A pool robot scrubs with two driven rollers under its nose. Design the soft outer part that does the scrubbing.

It goes over a hard two-part core, 135 mm long, whose halves are pushed in from both ends. The core is 51.0 mm across near its ends and 49.6 in the middle, with a lip 53 across and 2 mm long at each end. Four slots run along it, 1.0 to 1.1 mm deep, 3.5 wide in the middle and 2.2 at the ends. The pool floor lies 44 mm below the roller's axis, and the nearest wall of the machine is 47 mm from the axis.

The roller turns at 61 rpm while the robot moves 200 mm/s over tile, liner or concrete. It must loosen dirt without scratching, and not slip on its core. Chlorinated water; 40,000 a year.

To scrub without scratching, the sleeve is soft TPE with long fins, moulded in one piece.

Its bore is 1.1 mm under the core in radius, so it stretches about 4.5% and grips. Four ribs, 0.9 to 1.0 mm high, 3.2 wide in the middle and 1.9 at the ends, sit in the core's slots and carry the torque. A recess at each end takes the core's lip.

In the middle of the sleeve the fins are moulded to 88 mm across and stand at about 90 once stretched. There they reach 1 mm past the floor and bend back, and still clear the machine's wall by 2 mm. Halfway to each end they taper from 1.8 mm at the root to 1 mm at the tip.

With 22 fins the tips are 13 mm apart, and the roller meets the floor over about 19 mm in its middle and 16 at its ends, so one fin always touches. At 61 rpm a fin passes every 9 mm of travel.

The mould parts in the middle and draws along the fins, so their flanks and tips slide along up to 67.5 mm of steel. Without draft, soft TPE would stick there. The fins therefore have 0.25° a side, which is enough for fins that yield: 2.1 mm at the root and 1.3 at the tip in the middle of the sleeve, 1.5 and 0.7 at its ends. The tips likewise fall from 88 mm across in the middle to 87.4 at the ends, where they still reach 0.7 mm past the floor.

The model, in build123d:

```python
"""Brush sleeve."""

import math
from functools import cache
from build123d import *

LEAST_DRAFT = 0.6
HUB_LIP_L = 2
BRUSH_R = 45
FIN_T = (1.8, 1)  # at root and tip, halfway to each end
FIN_DRAFT = 0.25  # less than LEAST_DRAFT, as the fins yield
BRUSH_L = 135
FINS = 22
SLEEVE_R = 29
CORE_R = 25.5
BRUSH_KEYS = 4
SLEEVE_TIGHT, FIN_GROWTH = 1.1, 1  # the sleeve's bore is moulded so much under the core's radius; stretched on, it carries its fins so much further out, to BRUSH_R


def outline(*runs):
    """A face inside runs of points, each an arc of three or a spline of more; straight lines join the runs."""
    with BuildSketch() as shape:
        with BuildLine():
            for run, following in zip(runs, runs[1:] + runs[:1]):
                if len(run) > 1:
                    {2: Line, 3: ThreePointArc}.get(len(run), Spline)(*run)
                if math.dist(run[-1], following[0]) > 1e-6:
                    Line(run[-1], following[0])
        make_face()
    return shape.sketch


def polygon(*points):
    return outline(*([p] for p in points))


def turned(*profile):
    """A solid of revolution about z through (radius, z) corners."""
    return Solid.revolve(Plane.XZ * polygon(*profile).face(), 360, Axis.Z)


def prism(sketch, z0, z1, draft=0.0):
    """A sketch raised or sunk from z0 to z1; it narrows on the way by the draft."""
    face = Pos(0, 0, z0) * sketch.face()
    if not draft:
        return Solid.extrude(face, (0, 0, z1 - z0))
    far = Pos(0, 0, z1 - z0) * face.outer_wire().offset_2d(-abs(z1 - z0) * math.tan(math.radians(draft)), Kind.INTERSECTION)
    return Solid.make_loft([face.outer_wire(), far], ruled=True)


def block(xs, ys, zs, draft=0.0):
    """A box between two x, two y and two z, narrowing from the first z to the second."""
    less = abs(zs[1] - zs[0]) * math.tan(math.radians(draft))
    (x0, x1), (y0, y1) = sorted(xs), sorted(ys)
    if not draft:
        return Solid.make_box(x1 - x0, y1 - y0, abs(zs[1] - zs[0]), Plane((x0, y0, min(zs))))
    return Solid.make_loft([Wire.make_polygon([(x0 + e, y0 + e, z), (x1 - e, y0 + e, z), (x1 - e, y1 - e, z), (x0 + e, y1 - e, z)]) for z, e in zip(zs, (0, less))], ruled=True)


def drawn(depth):
    """What a wall of that depth leans by the least draft."""
    return depth * math.tan(math.radians(LEAST_DRAFT))


def around(shape, count, start=0.0, step=None):
    return [Rot(0, 0, start + k * (step or 360 / count)) * shape for k in range(count)]


def brush_keys(bore, grow=0.0):
    return around(block((bore - 1.6 - grow, bore + 2.3), (-1.6 - grow, 1.6 + grow), (0, BRUSH_L / 2), 0.55), BRUSH_KEYS)


@cache
def make_brush_sleeve():
    """As moulded, before it is stretched on its core. Symmetric about z = 0, with draft toward both ends."""
    half, bore, root, tip = BRUSH_L / 2, CORE_R - SLEEVE_TIGHT, SLEEVE_R - FIN_GROWTH, BRUSH_R - FIN_GROWTH
    with BuildPart() as sleeve:
        add(turned((bore - drawn(half), 0), (root + drawn(half), 0), (root, half), (CORE_R + 0.05, half), (CORE_R, half - HUB_LIP_L), (bore, half - HUB_LIP_L)))
        lean = half * math.tan(math.radians(FIN_DRAFT))
        thick, thin = ((t + lean) / 2 for t in FIN_T)  # in the middle of the sleeve
        add(around(prism(polygon((root - 1, -thick), (tip, -thin), (tip, thin), (root - 1, thick)), 0, half, FIN_DRAFT), FINS))
        add(brush_keys(bore))
        mirror(about=Plane.XY)
    return sleeve.part


result = make_brush_sleeve()
```
